Each side of the robot has a rocking plate that turns on a fixed 25 mm pin. Design the hub that joins plate and bushes.

The plate is 19.05 mm thick structural steel with a 40 mm bore. The pin's journal is 59.4 mm long between its two shoulders, and the inner shoulder lies 13.7 mm inboard of the plate's inner face. Two flanged dry bushes, 25 × 28, 20 mm long with 1.5 mm flanges, go in from the ends. Leave 0.2 mm of play at each end.

The pin carries up to 7.3 kN across its axis, and the plate swings only ±2.5°. The hub must never work loose in the plate. It lives indoors beside a wheel that throws grit. Quantity: 600 a year.

A joint that must never loosen, between two steel parts, calls for a weld, so the boss is S355 like the plate. It is a round part, turned from bar.

Its length is 59.4 less two flanges and two plays: 56 mm. The first 31 mm is 39.9 in diameter and slips through the plate's 40 bore. The rest is 46, and the step bears on the plate's outer face, so the boss sets its own depth before welding. It then stands 12 mm proud inboard and 25 mm outboard.

Welding would pull a finished bore out of round and pinch the bushes. I leave stock in the bore and finish it to 28 after welding. The wall under the bushes is 6 mm in the thin part.

The bushes bear 7,300 / (2 × 25 × 20) = 7.3 MPa when evenly loaded. Chamfers of 1.7 mm × 45° at both mouths of the bore, cut when it is finished, lead them in and clear the bend behind the flange. The 0.5 mm of the outer edges would be about 1.2 mm too small there: the bend could ride on the bore's edge, hold the flange off the boss and use up the 0.2 mm of play. The mouth is then 31.4 mm wide, which leaves the 35 mm flange a seat 1.8 mm wide all round.

The part in build123d (millimetres):

```python
"""Pivot boss. Welded into the rocking plate and bored afterwards, so that the bushes keep their clearance.

z = 0 is the boss's inboard end, 12 mm inboard of the plate's inner face, and z points outboard. The bore is drawn at its finished diameter, with chamfers at its mouths that clear the bend behind the bushes' flanges.
"""

from build123d import *

ROCKER_Y = 225
ROCKER_T = 19.05
ROCKER_OUT = ROCKER_Y + ROCKER_T
BOSS_Y, BOSS_L, BOSS_SEAT, BOSS_D = 213, 56, 40, 46
RUN = 0.1
LEAD_IN = 0.5
BUSH_D = 28
BUSH_MOUTH = 1.7  # chamfer at the bore's mouths; a smaller one can hold the bush's flange off the boss
UP = (Align.CENTER, Align.CENTER, Align.MIN)


def rims(part, z):
    """The edges that lie in the plane at this height."""
    return [e for e in part.edges() if all(abs((e @ u).Z - z) < 0.01 for u in (0, 0.3, 0.6, 1))]


BOSS_STEP = ROCKER_OUT - BOSS_Y

with BuildPart() as boss:
    Cylinder((BOSS_SEAT - RUN) / 2, BOSS_STEP, align=UP)
    with Locations((0, 0, BOSS_STEP)):
        Cylinder(BOSS_D / 2, BOSS_L - BOSS_STEP, align=UP)
    Hole(BUSH_D / 2)
    chamfer([max(rims(boss, z), key=lambda e: e.radius) for z in (0, BOSS_L)], LEAD_IN)  # outer edges
    chamfer([min(rims(boss, z), key=lambda e: e.radius) for z in (0, BOSS_L)], BUSH_MOUTH)

result = boss.part
```
